Each positive plate of a lead-acid battery is wrapped in two plies of absorbent mat, which keep it off its neighbours and hold the acid. This part is the inner ply. Heights run from the plate's bottom edge.

- Plate: 166 mm wide, 230 mm high, 2.9 mm thick.
- The outer ply is 1.2 mm thick and folded over this one.
- Both plies share a 1.81 mm gap to each negative plate, and should be squeezed by 20 to 25%.
- The cell's floor lies 2 mm below the plate's edge; the cell is 175.4 mm long there.
- A metal strap crosses at a height of 236 mm.
- At least 4 mm of overhang at the sides and top, against shorts.
- It must soak up sulphuric acid and let oxygen through. The battery is of the AGM kind, so the mat is of glass fibre.
- 30 a battery, 1.5 million a year.

One piece folded under the plate insulates both faces and the bottom edge, with no seam at the floor where loose paste would gather.

The ply is felt of fine glass fibre, the usual mat of AGM batteries, cut from the roll. It is 1.2 mm thick when free; with the outer ply that makes 2.4 mm in a 1.81 mm gap, a squeeze of 25%. The fold has an inner radius of 1.2 mm, so it opens slightly over the 2.9 mm plate and hugs it.

At 175 mm wide, the ply overhangs each side by 4.5 mm and leaves 0.2 mm to the cell's end walls at the floor. Its legs reach 4 mm above the plate and stop 2 mm short of the strap.

Felt is the open risk: how it bears the acid and passes oxygen has to be tested before any service use.

CAD program (OpenSCAD, mm):

```openscad
// Separator. The origin is the centre of the fold, 1.4 mm above the plate's bottom edge; +Y is up.

$fn = 96;

PLATE_W = 166;
PLATE_H = 230;
MAT_T = 1.2;  // free thickness of each of two plies, which the stack squeezes by a quarter
MAT_SIDE = 4.5;  // overhangs
MAT_TOP = 4;
FOLD_RS = [MAT_T, 2 * MAT_T];  // inner radius of each ply's fold
FOLD_DROP = 1.4;  // the plate's edge below their centre

eps = 0.01;

module round_end(r, length) {
    circle(r);
    translate([0, -r]) square([length, 2 * r]);
}

// One ply of mat, folded under a positive plate and drawn free. The acid fills its pores and has no shape of its own
module make_separator(fold_r) {
    outer_r = fold_r + MAT_T;
    top = PLATE_H + MAT_TOP - FOLD_DROP;
    rotate([90, 0, 90])
        linear_extrude(PLATE_W + 2 * MAT_SIDE, center = true)
            difference() {
                round_end(outer_r, top);
                round_end(fold_r, top + eps);
            }
}

module inner_ply() make_separator(FOLD_RS[0]);

inner_ply();
```
